The axle couples a gear motor to a drive wheel and takes the wheel's load into two bearings. Measure z outward from the motor plate's outer face.

- Motor shaft: 8 mm, ends at z = 17. Its 3 mm key stands 5.2 mm from the axis and ends at z = 10.
- Bearings 12 × 28 × 8: side by side from z = 13 to 29. A retaining ring with a 24 mm opening lies just inside them.
- Spacer ring: z = 29 to 33.
- Wheel sleeve: z = 33 to 47, bore 12.02, driven by a 4 × 4 × 10 key whose slot in the sleeve is 7.8 mm from the axis.
- Then a 4 mm washer and an M8 lock nut 9.2 mm high.

The wheel brings 150 N at z = 28 and 4 N m either way. Floors can be damp. We need 2,000 a year.

Everything is round about one axis and the floor can be damp, so I turn it from 16 mm stainless 303 bar.

The full bar diameter stays from z = 1 to 13. It passes through the retaining ring and forms the shoulder against which the nut clamps inner rings, spacer and sleeve as one stack. The 12 mm seat ends at 46.5, half a millimetre short of the sleeve's outer end, so the nut presses on the sleeve and not on the axle. The M8 end reaches z = 62, past the nut.

The 8 mm bore runs to z = 19, 2 mm deeper than the shaft. Where it lies inside the 12 mm seat, 4 N m gives 4,000 / 272 mm³ = 15 MPa.

The motor's keyway is slotted from the open end into a 3.5 mm cross hole at z = 10.2, where the tool runs out. The wheel's key sits in a milled pocket 2.5 mm deep.

CAD program (FreeCAD, mm):

```python
"""Axle. The motor's shaft is keyed in its head, and the wheel on its end."""

import FreeCAD as App
import Part
from FreeCAD import Vector

WHEEL_BEARING = (12, 28, 8)  # 6001
SEAT_END = 29
DRIVE_SHAFT = 8
DRIVE_KEY = (3, 10)
DRIVE_KEYWAY = 5.4
AXLE_HEAD, AXLE_Z0, AXLE_END, AXLE_BORE_END = 16, 1, 46.5, 19
RUN_OUT_Z, RUN_OUT_D = 10.2, 3.5  # cross hole in which the keyway ends
KEY_W, KEY_L, KEY_SEAT, KEY_Z = 4, 10, 2.5, 39.5  # DIN 6885 A


def turned(steps):
    """The half section of a round piece about z, from (diameter, z) corners."""
    points = [Vector(d / 2, 0, z) for d, z in steps]
    return Part.Face(Part.makePolygon(points + points[:1]))


BEARING_Z = SEAT_END - 2 * WHEEL_BEARING[2]


def ring_groove(d, z, width):
    base = Vector(0, 0, z)
    return Part.makeCylinder(d, width, base).cut(Part.makeCylinder(d / 2, width, base))


AXLE_D, AXLE_THREAD, AXLE_TIP, AXLE_RELIEF = WHEEL_BEARING[0], 8, 62, (6.2, 2)
AXLE_STEPS = [
    (AXLE_HEAD, AXLE_Z0),
    (AXLE_HEAD, BEARING_Z),
    (AXLE_D, BEARING_Z),
    (AXLE_D, AXLE_END - 0.6),
    (AXLE_D - 1.2, AXLE_END),
    (AXLE_THREAD, AXLE_END),
    (AXLE_THREAD, AXLE_TIP - 0.9),
    (AXLE_THREAD - 1.8, AXLE_TIP),
]


def key_outline(x, z):
    r = KEY_W / 2
    h = (KEY_L - KEY_W) / 2
    a, b = Vector(x, -r, z - h), Vector(x, r, z - h)
    c, d = Vector(x, r, z + h), Vector(x, -r, z + h)
    return Part.Face(Part.Wire([
        Part.Arc(a, Vector(x, 0, z - KEY_L / 2), b).toShape(),
        Part.LineSegment(b, c).toShape(),
        Part.Arc(c, Vector(x, 0, z + KEY_L / 2), d).toShape(),
        Part.LineSegment(d, a).toShape(),
    ]))


axle = turned([
    (DRIVE_SHAFT, AXLE_Z0),
    *AXLE_STEPS,
    (0, AXLE_TIP),
    (0, AXLE_BORE_END + 2.3),
    (DRIVE_SHAFT, AXLE_BORE_END),
]).revolve(Vector(0, 0, 0), Vector(0, 0, 1), 360)  # M8
axle = axle.cut(ring_groove(AXLE_RELIEF[0], AXLE_END, AXLE_RELIEF[1]))
axle = axle.cut(key_outline(AXLE_D / 2 - KEY_SEAT, KEY_Z).extrude(Vector(KEY_W, 0, 0)))
axle = axle.cut(Part.makeBox(DRIVE_KEYWAY, DRIVE_KEY[0], RUN_OUT_Z, Vector(0, -DRIVE_KEY[0] / 2, 0)))
axle = axle.cut(Part.makeCylinder(RUN_OUT_D / 2, AXLE_HEAD, Vector(0, 0, RUN_OUT_Z), Vector(1, 0, 0)))

result = axle.removeSplitter()
Part.show(result)
```
